Twelve thin PTFE-insulated wires, loose and greased, pass through a hollow steel journal into a robot's tilting wrist. The journal stands still while the wires beyond it twist by ±120°, many thousand times. This part protects them from the steel.

- Journal bore: 21 mm, 17.5 mm long from the outer flange face to the inner end.
- The bundle is about 4 mm thick, and its plugs are fitted later. It needs a clear way of at least 16 mm, so that the wires can shift as they twist.
- The wires bend over both ends of the bore, so neither steel edge may touch them.
- The part must not creep out, and must stand grease and 5 to 40 °C.
- Quantity: 300 a year.

The steel edges at the two ends are the danger, so the liner covers both. Outside, a collar 25 mm across and 1.5 mm thick lies on the flange face. Inside, the tube runs 1 mm past the journal's end. The wires meet only plastic, and the liner's own mouths are chamfered by 0.5 mm.

The clear way decides the wall. With 21 mm outside and 18 mm inside, the wall is 1.5 mm, thick enough to turn and press in without collapsing.

Acetal is slippery, keeps its size in grease and cuts cleanly to a smooth bore, so PTFE insulation slides over it. The part is turned from both ends.

It is 21.06 mm in diameter and pressed in. The collar stops it going too deep, but the press alone may not keep it from creeping out. Acetal shrinks by about 0.0001 per °C more than steel, so from 20 to 5 °C the 0.06 mm of press loses 0.03 mm, and over the years the acetal's creep takes about as much again. So the last 1.3 mm of the tube is a bead, 21.5 mm in diameter, with a 0.5 mm chamfer that leads it in. This bead is squeezed by about 2% on its way through the bore and snaps out in the chamfer at the journal's inner end, so the liner needs no glue or screw. That chamfer opens the bore to 22 mm, so the bead starts 0.3 mm inside it: a bead that only began at the journal's end would let the liner creep out by about 0.3 mm before it caught.

CAD program (CadQuery, mm):

```python
"""Wrist liner. z points out of the journal and counts from the underside of its flange, so the outer flange face is at z = 2.5."""

import cadquery as cq

GAP = 1
LEAD_IN = 0.5
PRESS = 0.03
BEAD, BEAD_LONG = 0.25, 1.3  # how far it stands out beyond the journal's bore, and its length from the tube's end
BEARINGS = {"6810": (50, 65, 7), "6902": (15, 28, 7), "6805": (25, 37, 7), "698": (8, 19, 6)}
LINER = 1.5
FOREARM_SIDE = 50
WRIST_IN = 43
WRIST_WEB = FOREARM_SIDE - WRIST_IN
WRIST_JOURNAL = dict(flange=53, thick=2.5, circle=46, hole=38, bore=21)


def liner_profile(journal_end, face, bore):
    """Pressed into a journal, it keeps the harness off the steel's edges. Its bead catches in the chamfer of the journal's inner end."""
    end, top = journal_end - 1, face + LINER
    inner, tube, bead, flange = bore / 2 - LINER, bore / 2 + PRESS, bore / 2 + BEAD, bore / 2 + 2
    bead_edge = 0.4 * (bead - tube)
    return [
        (inner + LEAD_IN, end),
        (bead - LEAD_IN, end),
        (bead, end + LEAD_IN),
        (bead, end + BEAD_LONG - bead_edge),
        (bead - bead_edge, end + BEAD_LONG),
        (tube, end + BEAD_LONG),
        (tube, face),
        (flange - LEAD_IN, face),
        (flange, face + LEAD_IN),
        (flange, top - LEAD_IN),
        (flange - LEAD_IN, top),
        (inner + LEAD_IN, top),
        (inner, top - LEAD_IN),
        (inner, end + LEAD_IN),
    ]


_, _, wide = BEARINGS["6805"]
journal_end = -WRIST_WEB - GAP - wide
profile = liner_profile(journal_end, WRIST_JOURNAL["thick"], WRIST_JOURNAL["bore"])

result = cq.Workplane("XZ").polyline(profile).close().revolve(360, (0, 0, 0), (0, 1, 0))
```
